We need a tray that keeps a 5.5 kg battery in place on a robot's floor plate. The battery is 260 mm wide, 115 deep and 140 high, and rests on a 5 mm foam pad in the tray. All positions are from the battery's middle. The floor plate is 4 thick, with 4.5 mm holes on a 220 x 80 rectangle that are reached from below only. Two straps, 25 wide, rise from slots in the plate at 85 to each side, tight against the battery's front and back, and hold it down. Posts stand 142 to each side, and an opening in the plate begins 72 ahead. When the robot bumps into something it slows at up to 22 m/s², and the bay may get damp. Build 50 a year.

The straps hold the battery down, so the tray only has to stop it sliding. The worst push is 5.5 x 22 = 121 N, forward. I cut the tray from 2 mm 5052 sheet by laser, fold up four sides to 30 high, and anodise it.

Inside it measures 262 x 117, which leaves 1 mm round the battery. Above floor and pad the sides still overlap it by 23. The front and back lips are only 100 long, so they end 22 short of the straps, which lie directly on the battery. If all the push came at a lip's top edge, the bend would see 121 x 28 / (100 x 2² / 6) = 51 MPa, about a quarter of the sheet's yield.

Four M4 clinch nuts sit in the floor, since the screws come from below. They stand 2 high, less than the pad's thickness. The corners are left open, so nothing needs welding and water runs out.

CAD program (CadQuery, mm):

```python
"""Battery tray."""

import cadquery as cq

SHEET_T = 2
BATTERY_SIZE = (260, 115, 140)
TRAY_HIGH, TRAY_LIP, TRAY_PLAY, TRAY_SCREWS = 30, 100, 2, (220, 80)
CLINCH = {3: (4.2, 6.3, 1.5), 4: (5.4, 7.9, 2), 5: (6.4, 8.7, 2)}  # hole, body, height


def channel(inside, length):
    """A bent sheet channel along Y, open at the top."""
    outer, inner = (
        cq.Workplane("XY", origin=(0, 0, SHEET_T - wall))
        .box(inside + TRAY_PLAY + 2 * wall, length, TRAY_HIGH - SHEET_T + wall, centered=(True, True, False))
        .edges("|Y and <Z")
        .fillet(SHEET_T + wall)
        for wall in (SHEET_T, 0)
    )
    return outer.cut(inner)


tray = channel(BATTERY_SIZE[0], BATTERY_SIZE[1] - 4 * SHEET_T).union(
    channel(BATTERY_SIZE[1], TRAY_LIP).rotate((0, 0, 0), (0, 0, 1), 90)
)
tray = (
    tray.faces("<Z")
    .workplane(origin=(0, 0, 0))
    .rarray(*TRAY_SCREWS, 2, 2)
    .hole(CLINCH[4][0])
)

result = tray
```
